Please draw the inner side plate of the bracket that carries a crawler's lifting head. Two per machine, 120 a year. It stands upright on the housing's front wall, and takes one end of two 20 mm pins. Measured from the wall's face and the lower pin: the lower pin is 155 out, the upper one 145 out and 122 higher. The wall is free from 4 below the lower pin to 178 above it. The bracket's other plate is 50 away. A level plate joins the two, with its top 105 above the lower pin, reaching 110 out. A welded ring of 40 diameter will surround each pin. At worst the upper pin pulls forward with 4.4 kN, while the lower pushes back with 4.4 kN and down with 1.3 kN. It works in muddy water.

Both pins load the plate in its own plane, so flat S355, 10 thick, does the job. It is laser-cut and tumbled.

At the wall the moment is 4.4 kN × 122 mm + 1.3 kN × 155 mm = 740 N m. The back edge is 98 tall there, which gives 740 / 16.0 cm³ = 46 MPa. That edge runs from 10 to 108 above the lower pin. Its top passes the level plate by 3, which leaves room for a fillet weld.

From this root the outline widens to a head round the upper pin and a nose round the lower. The edge stays outside the 40 mm ring at both, and leaves about 14 mm of steel beside the upper hole. The two holes are reamed to 20 after welding, in line with the opposite plate; reamed singly, they would bind the pins.

The part in CadQuery (millimetres):

```python
"""Inner cheek, lying flat: y is up, and -x points out from the wall. The wall's face is at x = -40, the lower pin at (-195, 290)."""

import cadquery as cq

LID_PITCH = 55
LID_ALONG = 10
LID_MARGIN = 40
BOX_L = LID_ALONG * LID_PITCH + 2 * LID_MARGIN
BOX_Y = LID_ALONG * LID_PITCH / 2
FRONT_Y = BOX_Y - BOX_L / 2
PIVOT = (-195, 290)
TOP_PIN = (-185, 412)
PIN_D = 20
CHEEK_T = 10
CHEEK_TOP = 398


def outline(points):
    """A polygon of (x, y) or (x, y, corner radius)."""
    corners = [p[:2] for p in points]
    shape = cq.Sketch().polygon([*corners, corners[0]])
    for p in points:
        if len(p) > 2:
            shape = shape.reset().vertices(cq.selectors.NearestToPointSelector((*p[:2], 0))).fillet(p[2])
    return shape.reset()


def cheek_outline(back, top):
    return outline([(back, 300), *top, (TOP_PIN[0] + 36, CHEEK_TOP, 6), (TOP_PIN[0] + 18, TOP_PIN[1] + 24, 20), (TOP_PIN[0] - 24, TOP_PIN[1] + 24, 22), (TOP_PIN[0] - 24, 370, 60),
                    (PIVOT[0] - 32, PIVOT[1] - 27, 24), (PIVOT[0] + 40, PIVOT[1] - 27, 40)])


cheek = (
    cq.Workplane("XY")
    .placeSketch(cheek_outline(FRONT_Y, [(FRONT_Y, CHEEK_TOP)]))
    .extrude(CHEEK_T)
    .faces(">Z")
    .workplane(origin=(0, 0, 0))
    .pushPoints([PIVOT, TOP_PIN])
    .hole(PIN_D)
)

result = cheek
```
